We need the tube that joins a golf trolley's central casting to one of its drive units. Measure z outward from the middle of the axle.

The aluminium casting ends at z = 66, 64 mm outside, with a recess of 61.5 mm, 4 mm deep. The drive unit plugs in from the other end: 59.4 mm in diameter from z = 196 to 227, then 60.6 mm, with a 64 mm flange that seats at z = 238. Its O-ring, 2.5 mm thick, lies on a 55.5 mm groove floor at z = 220 to 223. Three M4 screws hold the unit at z = 232, at front, rear and below. A 57 mm carrier and a 48 mm gearmotor pass through.

The wheel puts 245 N at z = 316, and the motor 14 N m. Wet grass, rain. 3,000 a year.

The diameters at both ends are given, so the work lies in the bore. I turn the piece from 6061-T6 tube, 64 by 2.5 mm, which welds to the casting. Bending at the joint is 245 N × 250 mm = 61 N m. That is 9 MPa in the tube's full wall, but 16 MPa at the weld, where the casting's rim round the recess is only 1.25 mm thick; still low for metal softened by welding.

The inner end is a 61.4 mm spigot, 3.9 mm long, which centres the tube for its weld.

At the outer end the O-ring has to get past three screw holes. Stretched onto its groove it measures 60.5 mm, so the mouth is bored to 60.7 mm as far as z = 227. A cone of 15 degrees then leads the ring down into a 59.5 mm seat, which squeezes it from 2.5 to 2 mm. The seat runs on to z = 194 and guides the drive unit's inner end too. The screw holes are 4.5 mm, drilled through the wider mouth only.

The part in CadQuery (millimetres):

```python
"""Axle tube. z from the middle of the axle."""

import cadquery as cq

AXLE_D, AXLE_WALL, AXLE_L = 64, 2.5, 476
AXLE_BORE = AXLE_D - 2 * AXLE_WALL
NODE_L = 132
LAP_D = 61.5
LAP_L = 4
LAP_PLAY = 0.1
CLEAR_M4 = 4.5
EDGE = 0.5
HOUSING_L = 45
HOUSING_FLANGE = 3
GEARBOX_AT = AXLE_L / 2 + HOUSING_FLANGE - HOUSING_L
AXLE_SEAT, AXLE_MOUTH, AXLE_CONE_AT, AXLE_CONE_L, AXLE_SEAT_END = 59.5, 60.7, 29, 2.2, -2
RADIAL_AT = 36
RADIAL_ANGLES = (0, 180, 270)


def turned(*corners):
    """A round piece about Z, from the corners (diameter, z) of half its section."""
    return cq.Workplane("XZ").polyline([(d / 2, z) for d, z in corners]).close().revolve(360, (0, 0), (0, 1))


start, shoulder, end, cone, seat_end = NODE_L / 2 - LAP_L + LAP_PLAY, NODE_L / 2, AXLE_L / 2, GEARBOX_AT + AXLE_CONE_AT, GEARBOX_AT + AXLE_SEAT_END
lap = LAP_D - LAP_PLAY
part = turned((AXLE_BORE, start), (lap - 0.6, start), (lap, start + 0.3), (lap, shoulder), (AXLE_D, shoulder), (AXLE_D, end), (AXLE_MOUTH + 0.8, end), (AXLE_MOUTH, end - 0.4),
              (AXLE_MOUTH, cone + AXLE_CONE_L), (AXLE_SEAT, cone), (AXLE_SEAT, seat_end), (AXLE_BORE, seat_end - EDGE))

drill = cq.Workplane("YZ", origin=(AXLE_D * 3 / 8, 0, GEARBOX_AT + RADIAL_AT)).circle(CLEAR_M4 / 2).extrude(AXLE_D / 4)
for angle in RADIAL_ANGLES:
    part = part.cut(drill.rotate((0, 0, 0), (0, 0, 1), angle))

result = part
```
